This part closes a 13 g toy quadcopter from below, holds its battery, steadies its motors and stands on the ground. Sizes in mm from the middle of the circuit board's underside, z up, rear -y.

- Board: arms on the diagonals, waists 10.7 out.
- Motors: 6.0 cans, 23.5 out, down to z -7.6, held from above. Two 0.55 leads run from each lower end to the arm, 18.7 out.
- Battery: 17 (x) x 15 x 7, underside at z -9.2.
- Screws: 1.2 x 4.5, heads 2.3, from below, 15.85 out on the diagonals, into 2.4 spigots that end at z -0.7; the pilot holes in these run up to z +2.4 and open there into free room up to z +4.
- Skid pegs: 1.2 holes, 3 deep, at x and y ±9.2.
- Switch: 6.7 x 2.7 x 1.4, face at y -10.4.
- Guard barbs: 1.0 wide, 4.5 to 5.3 from each motor's axis, 45° either side of its diagonal, down to z -1.7.
- Nothing below z -13.
- 1 m drops; 200,000 a year.

Drops decide the material: PA6 bends where a stiffer plastic would snap. At 200,000 a year it is injection moulded, with 0.7 mm walls and everything drawn along z.

The battery's bay is 17.7 x 16.0 mm inside, 0.35 mm clear at the ends and 0.5 mm at the sides. A 14.3 mm window crossed by 2.6 mm bars opens its floor to the air. The peg sockets, 3.5 mm deep, taper slightly from 1.2 mm at the mouth and merge into the bay's corners.

A closed tube round each motor would trap the leads. Three legs with a Y-shaped floor leave a gap that faces the arm, and a notch there lets the leads in. The legs steady the can at 6.2 mm, and ledges stop it 0.1 mm below its end, which keeps it off the leads.

Each screw head bears 1.4 mm below the board, on 0.7 mm of nylon under the spigot, so the screw's tip passes 0.7 mm beyond the pilot hole and uses nearly all of its length. A 2 mm foot under each motor reaches z -11.4, 1.5 mm below the bay. Grooves in the pods' rims clear the barbs.

The model, in CadQuery:

```python
"""Lower shell, drawn upside down: its rim lies on z = 0, at the board's underside, and z runs down from there.
A half turn about y brings it into place. BOARD_Z and MOTOR_Z are heights over the ground."""

import math
import cadquery as cq

ARM = 23.5                                   # middle to motor shaft
ARM_ANGLES = (225, 315, 45, 135)             # rear left, rear right, front right, front left
HALF_PITCH = ARM * math.cos(math.radians(45))
WAIST_AT, WAIST_R = 26.7, 16                 # the four arcs between the arms
BOARD_Z, BOARD_T = 11.4, 0.8
MOTOR_Z = 3.8
WALL, LOWER_WALL = 0.8, 0.7                  # under the motors and at the peg sockets' ends; shell and bay
DRAFT = 1
SCREW_ALONG = 15.85

CROWN = 3.5          # height over the rim
DOME_R = 160
HOOD_R = 3           # rounding of the hoods between the arms
ROOF_R = 6           # rounding across an arm
ROOF_LIFT = -0.05    # of that rounding over the dome
FLANK_LEAN = 28      # of the arms' sides
HOOD_ALONG = 8.2     # where the scallops end, along an arm
STEP_LEAN = 3        # of the steps there

RIM_LAND = 0.4
HOOD_PROUD, HOOD_HALF, HOOD_CORNER_R = 0.1, 4.5, 2.5
FACET_AT, FACET_SLOPE, FACET_FALL = (8.9, 2.3), 28, 14      # the hoods' bevelled sides: how far out and how deep each starts, and its two slopes
POD_R = 4.75
LEAD_IN = 0.3
SPIGOT_D, SPIGOT_H = 2.4, 1.5                # the boss goes on through the board into the lower shell, and locates both
PORT_PLAY, PORT_SIDE_PLAY = 0.15, 0.35       # over and beside the switch
CAGE_L, CAGE_W, CAGE_DEPTH, CAGE_EDGE = 19.1, 17.4, 9.9, 0.25
CAGE_WINDOW_D, CAGE_BAR, CAGE_WINDOW_R = 14.3, 2.6, 0.7
DIMPLE_AT, DIMPLE_D, DIMPLE_DEPTH = (-6.3, 6.2), 0.8, 0.1
SOCKET_PITCH, SOCKET_D, SOCKET_BORE, SOCKET_DEPTH = 18.4, 2.4, 1.2, 3.5     # for the pegs of the landing skids, which aren't fitted
SOCKET_BLEND = 0.8
WELL_D, SCREW_HOLE_D, WELL_BOSS_D = 2.7, 1.5, 4.0
SCREW_SEAT = SPIGOT_H - BOARD_T + LOWER_WALL
ARM_EDGE, BOWL_BLEND = 1.5, 1.0
BOWL_DEPTH, BOWL_LIP_R, BOWL_MOUTH_R, BOWL_THROAT_R = 2.7, 3.8, 3.6, 3.2
POD_DEPTH, FOOT_D, FOOT_BLEND = 9.4, 2.0, 0.2
SPOKE_L, SPOKE_W, SPOKE_END_R, SPOKE_ROOT_R, SPOKE_EDGE = 3.95, 2.3, 0.95, 1.2, 0.15
SEAT_R, LEDGE_R, LEDGE_GAP = 3.1, 2.6, 0.1   # the legs steady the motor, and their ledges stop it short of its leads
LEAD_NOTCH_R, LEAD_NOTCH_L, LEAD_NOTCH_W, LEAD_NOTCH_SILL = 4.0, 2.2, 3.2, 0.5
TAB_RELIEF_W, TAB_RELIEF_DEPTH = 9.0, 0.6    # in the rim, over the switch's soldered tabs
FRONT_VENT = [(-1.2, 9.0), (1.2, 9.0), (2.0, 10.15), (-2.0, 10.15)]
REAR_VENT = [(-1.2, -9.0), (-1.7, -9.8), (1.7, -9.8), (1.2, -9.0)]
SIDE_VENT = [(9.75, -1.3), (10.15, -1.6), (10.15, 1.6), (9.75, 1.3)]
COLLAR_R = 4.5
CLAW_ANGLE = 45
BARB_W = 1.0
BOARD_HOLE_D = SPIGOT_D + 0.2
SWITCH_L = 6.7
SWITCH_W = 2.7
SWITCH_H = 1.4
SWITCH_FACE = -10.4


def tan(degrees):
    return math.tan(math.radians(degrees))


def polar(radius, degrees):
    return radius * math.cos(math.radians(degrees)), radius * math.sin(math.radians(degrees))


def turned(tool, angles=(0, 90, 180, 270)):
    """Copies of the tool, turned about z."""
    copies = cq.Workplane("XY")
    for angle in angles:
        copies.add(tool.rotate((0, 0, 0), (0, 0, 1), angle))
    return copies


def on_arms(tool, along=0, z=0):
    """A copy of the tool on each arm, with x pointing outward."""
    return turned(tool.translate((along, 0, z)), ARM_ANGLES)


def in_sockets(tool):
    """A copy of the tool at each peg socket."""
    return (
        cq.Workplane("XY")
        .rarray(SOCKET_PITCH, SOCKET_PITCH, 2, 2)
        .eachpoint(lambda loc: tool.val().moved(loc))
    )


def cone(r0, r1, height, z=0):
    return cq.Workplane(obj=cq.Solid.makeCone(r0, r1, height, cq.Vector(0, 0, z)))


def drafted(plan, z0, z1, lean=DRAFT):
    """The plan, true to size at z0, extruded to z1 with sides that lean out on the way (in, if lean is negative)."""
    return cq.Workplane("XY", origin=(0, 0, z0)).placeSketch(plan).extrude(z1 - z0, taper=-lean)


def waist_cutter(inset):
    """What lies outside one hood, about the centre of its waist arc."""
    foot, r, top = WAIST_R - HOOD_PROUD + inset, HOOD_R - inset, CROWN + 2
    dx, dz = polar(r, 135)
    return (
        cq.Workplane("XZ")
        .moveTo(0, -1)
        .lineTo(foot, -1)
        .lineTo(foot, RIM_LAND)
        .threePointArc((foot + r + dx, RIM_LAND + dz), (foot + r, RIM_LAND + r))
        .lineTo(foot + r + 1, RIM_LAND + r)
        .lineTo(foot + r + 1, top)
        .lineTo(0, top)
        .close()
        .revolve(360, (0, 0), (0, 1))
    )


def flank_cutter(inset):
    """What lies outside the leaning flanks of the arms, about the centre of a waist arc."""
    foot, top = WAIST_R + inset, CROWN + 2
    land = RIM_LAND - inset * tan(FLANK_LEAN / 2)
    return (
        cq.Workplane("XZ")
        .polyline([(0, -1), (foot, -1), (foot, land), (foot + (top - land) * tan(FLANK_LEAN), top), (0, top)])
        .close()
        .revolve(360, (0, 0), (0, 1))
    )


def scallop_cutter(inset):
    """All of the quarter x > 0, y > 0 that lies beyond the hoods and outside the arm."""
    side, corner, far = HOOD_HALF - inset, (HOOD_ALONG - inset) * math.sqrt(2), HALF_PITCH + 1
    r, centre = ROOF_R - inset, CROWN + ROOF_LIFT - ROOF_R
    eaves_y, eaves_z = polar(r, 10)
    arm = (
        cq.Workplane("YZ")
        .moveTo(-eaves_y, centre + eaves_z)
        .threePointArc((0, centre + r), (eaves_y, centre + eaves_z))
        .close()
        .revolve(math.degrees(math.asin((ARM + 3) / DOME_R)), (0, CROWN - DOME_R), (1, CROWN - DOME_R))
    )
    flank = flank_cutter(inset)
    for angle in (-45, 45):
        x, y = polar(WAIST_AT, angle)
        arm = arm.cut(flank.translate((x, y, 0)))
    plan = (
        cq.Sketch()
        .polygon([(side, far), (side, corner - side), (corner - side, side), (far, side), (far, far), (side, far)])
        .vertices("<XY")
        .fillet(HOOD_CORNER_R + inset)
    )
    return drafted(plan, -0.1, CROWN + 1, STEP_LEAN).cut(arm.rotate((0, 0, 0), (0, 0, 1), 45))


def facet_cutter(inset):
    """What lies over the two bevelled sides of the hood at +y."""
    out, deep = FACET_AT
    facet = cq.Plane(origin=(HOOD_HALF, out, deep), normal=(tan(FACET_SLOPE), tan(FACET_FALL), 1))
    over = cq.Workplane(facet).workplane(offset=-inset).rect(20, 20).extrude(20)
    return (
        cq.Workplane("XY", origin=(0, out - 1, 0))
        .box(HOOD_HALF - inset + 0.05, HOOD_HALF, CROWN + 1, centered=False)
        .intersect(over)
        .mirror("YZ", union=True)
    )


def hull_body(inset=0):
    """The body and arms of the shell, rim on z = 0; with an inset, the room inside them."""
    dome = (
        cq.Workplane("XY")
        .sphere(DOME_R - inset)
        .rotate((0, 0, 0), (0, 1, 0), 90)
        .translate((0, 0, CROWN - DOME_R))
    )
    body = (
        cq.Workplane("XY")
        .box(2 * HALF_PITCH, 2 * HALF_PITCH, CROWN + 1, centered=(True, True, False))
        .intersect(dome)
        .cut(turned(waist_cutter(inset).translate((WAIST_AT, 0, 0))))
        .cut(turned(scallop_cutter(inset)))
    )
    if not inset:
        bellies = sorted(body.faces("%TORUS").vals(), key=lambda face: face.Area())[-4:]
        edges = [edge for belly in bellies for edge in belly.Edges() if edge.Length() > 2 * HOOD_HALF]
        body = body.newObject(edges).fillet(ARM_EDGE)
    return body.cut(turned(facet_cutter(inset)))


def barb_ways():
    """Two grooves in the rim of a pod, for the barbs of the guard."""
    growth = 2 * BOWL_DEPTH * tan(DRAFT)
    groove = (
        cq.Workplane("XY", origin=(COLLAR_R + 0.45, 0, BOWL_DEPTH))
        .rect(1 + growth, BARB_W + 0.3 + growth)
        .extrude(-BOWL_DEPTH, taper=DRAFT)
    )
    return turned(groove, (-CLAW_ANGLE, CLAW_ANGLE))


def motor_bowl():
    return (
        cq.Workplane("XZ")
        .moveTo(0, 0)
        .lineTo(POD_R, 0)
        .lineTo(POD_R, RIM_LAND)
        .tangentArcPoint((BOWL_LIP_R, BOWL_DEPTH), relative=False)
        .lineTo(0, BOWL_DEPTH)
        .close()
        .revolve(360, (0, 0), (0, 1))
    )


def motor_pod():
    """The solid from which the motor's seat leaves three legs, their Y-shaped floor and a foot."""
    tip, spread = math.hypot(SPOKE_L, SPOKE_W / 2), math.degrees(math.atan2(SPOKE_W / 2, SPOKE_L))
    corners = []
    for angle in (0, 120, 240):
        corners += [polar(tip, angle - spread), polar(tip, angle + spread), polar(SPOKE_W / math.sqrt(3), angle + 60)]
    floor = cq.Face.makeFromWires(cq.Wire.makePolygon([cq.Vector(x, y, 0) for x, y in corners], close=True))
    floor = floor.fillet2D(SPOKE_END_R, [v for v in floor.Vertices() if v.Center().Length > SPOKE_W])
    floor = floor.fillet2D(SPOKE_ROOT_R, [v for v in floor.Vertices() if v.Center().Length < SPOKE_W])
    around_foot = cq.selectors.BoxSelector(
        (-0.55 * FOOT_D, -0.55 * FOOT_D, POD_DEPTH - 0.1),
        (0.55 * FOOT_D, 0.55 * FOOT_D, POD_DEPTH + 0.1),
        boundingbox=True,
    )
    return (
        drafted(cq.Sketch().face(floor.outerWire()), POD_DEPTH, RIM_LAND)
        .faces(">Z").edges().fillet(SPOKE_EDGE)
        .union(cone(FOOT_D / 2, FOOT_D / 2 - 0.05, BOARD_Z - POD_DEPTH, POD_DEPTH))
        .edges(around_foot).fillet(FOOT_BLEND)
        .faces(">Z").edges().fillet(0.3 * FOOT_D)
    )


def battery_cage():
    x, y, mid = CAGE_L / 2, CAGE_W / 2, SOCKET_PITCH / 2
    # where the sockets' posts meet the cage's sides
    side_y = mid - math.sqrt((SOCKET_D / 2) ** 2 - (x - mid) ** 2)
    end_x = mid - math.sqrt((SOCKET_D / 2) ** 2 - (y - mid) ** 2)
    out = mid + polar(SOCKET_D / 2, 45)[0]
    outline = (
        cq.Workplane("XY")
        .moveTo(x, -side_y)
        .lineTo(x, side_y)
        .threePointArc((out, out), (end_x, y))
        .lineTo(-end_x, y)
        .threePointArc((-out, out), (-x, side_y))
        .lineTo(-x, -side_y)
        .threePointArc((-out, -out), (-end_x, -y))
        .lineTo(end_x, -y)
        .threePointArc((out, -out), (x, -side_y))
        .close()
    )
    floor = cq.Sketch().face(outline.val()).vertices().fillet(SOCKET_BLEND)
    cage = drafted(floor, CAGE_DEPTH, 1).faces(">Z").edges().fillet(CAGE_EDGE)

    bore = cone(SOCKET_BORE / 2 - SOCKET_DEPTH * tan(0.6), SOCKET_BORE / 2, SOCKET_DEPTH, CAGE_DEPTH - SOCKET_DEPTH)
    cage = cage.cut(in_sockets(bore))

    apex = CAGE_BAR / math.sqrt(2)
    window = (
        cq.Sketch()
        .polygon([(0, apex), (CAGE_L, apex + CAGE_L), (-CAGE_L, apex + CAGE_L), (0, apex)])
        .circle(CAGE_WINDOW_D / 2, mode="i")
        .vertices()
        .fillet(CAGE_WINDOW_R)
    )
    cage = cage.cut(turned(drafted(window, CAGE_DEPTH, CAGE_DEPTH - LOWER_WALL - 0.2, -DRAFT)))

    dimple = cone(DIMPLE_D / 2 - DIMPLE_DEPTH, DIMPLE_D / 2, DIMPLE_DEPTH)
    return cage.cut(dimple.translate((*DIMPLE_AT, CAGE_DEPTH - DIMPLE_DEPTH)))


def at_neck(edge):
    """Whether the edge is one where an arm runs into its motor's bowl, over the rim's land."""
    middle = edge.Center()
    from_motor = math.hypot(abs(middle.x) - HALF_PITCH, abs(middle.y) - HALF_PITCH)
    return BOWL_LIP_R < from_motor < POD_R and middle.z > RIM_LAND and math.hypot(middle.x, middle.y) < ARM


def lower_outside():
    """The lower shell as a solid, rim on z = 0, with all that is formed from the side of the feet."""
    shell = (
        hull_body()
        .union(on_arms(motor_bowl(), ARM))
        .edges().filter(at_neck).fillet(BOWL_BLEND)
        .union(battery_cage())
        .union(on_arms(motor_pod(), ARM))
        .cut(on_arms(barb_ways(), ARM))
        .cut(on_arms(cone(WELL_D / 2, WELL_D / 2 + 2 * tan(DRAFT), 2), SCREW_ALONG, SCREW_SEAT))
        .cut(on_arms(cq.Workplane("XY").circle(SCREW_HOLE_D / 2).extrude(SCREW_SEAT), SCREW_ALONG))
    )
    for vent in (FRONT_VENT, REAR_VENT, SIDE_VENT, [(-x, -y) for x, y in SIDE_VENT]):
        shell = shell.cut(
            cq.Workplane("XY", origin=(0, 0, CROWN))
            .polyline(vent)
            .close()
            .offset2D(CROWN * tan(DRAFT), "intersection")
            .extrude(-CROWN, taper=DRAFT)
        )
    notch = cq.Sketch().rect(LEAD_NOTCH_L, LEAD_NOTCH_W).vertices().fillet(1)
    return shell.cut(
        on_arms(drafted(notch, LEAD_NOTCH_SILL, BOWL_DEPTH + 0.1), ARM - LEAD_NOTCH_R + LEAD_NOTCH_L / 2)
    )


def lower_room():
    """The room inside the lower shell, with the cell's bay, the motor seats, the spigots' seats and the switch's port."""
    ledge, floor = BOARD_Z - MOTOR_Z + LEDGE_GAP, POD_DEPTH - WALL
    seat = (
        cq.Workplane("XZ")
        .polyline([(0, 0), (BOWL_MOUTH_R, 0), (BOWL_THROAT_R, BOWL_DEPTH - 0.7), (SEAT_R, ledge), (LEDGE_R, ledge),
                   (LEDGE_R - 0.05, floor), (0, floor)])
        .close()
        .revolve(360, (0, 0), (0, 1))
    )
    spigot_seat = (
        cq.Workplane("XZ")
        .polyline([(0, 0), (BOARD_HOLE_D / 2 + LEAD_IN / 2, 0), (SPIGOT_D / 2 + 0.07, LEAD_IN),
                   (SPIGOT_D / 2 + 0.05, SPIGOT_H - BOARD_T), (0, SPIGOT_H - BOARD_T)])
        .close()
        .revolve(360, (0, 0), (0, 1))
    )
    boss = cone(WELL_BOSS_D / 2, WELL_BOSS_D / 2 + CROWN * tan(DRAFT), CROWN)
    web = drafted(cq.Sketch().rect(WELL_D, 2 * WELL_BOSS_D), 0, CROWN)
    bay = cq.Sketch().rect(CAGE_L - 2 * LOWER_WALL, CAGE_W - 2 * LOWER_WALL).vertices().fillet(0.8)
    post_core = cone(SOCKET_BORE / 2, SOCKET_BORE / 2 - 0.05, CAGE_DEPTH - SOCKET_DEPTH - WALL)
    tab_relief = (
        cq.Workplane("XY", origin=(0, SWITCH_FACE + SWITCH_W / 2, 0))
        .rect(TAB_RELIEF_W, SWITCH_W + 2 * PORT_SIDE_PLAY)
        .extrude(TAB_RELIEF_DEPTH, taper=3)
    )
    port = (
        cq.Workplane("XY", origin=(0, SWITCH_FACE + SWITCH_W / 2 - 0.8, 0))
        .rect(SWITCH_L + 2 * PORT_SIDE_PLAY, SWITCH_W + 0.6)
        .extrude(SWITCH_H + PORT_PLAY, taper=3)
    )
    return (
        hull_body(LOWER_WALL)
        .cut(on_arms(boss, SCREW_ALONG))
        .cut(on_arms(web, SCREW_ALONG))
        .union(drafted(bay, CAGE_DEPTH - LOWER_WALL, 0))
        .faces(">Z").edges().fillet(LOWER_WALL / 2)
        .union(in_sockets(post_core))        # the skid sockets' posts are cored from inside
        .union(on_arms(seat, ARM))
        .union(on_arms(spigot_seat, SCREW_ALONG))
        .union(tab_relief)
        .union(port)
    )


result = lower_outside().cut(lower_room())
```
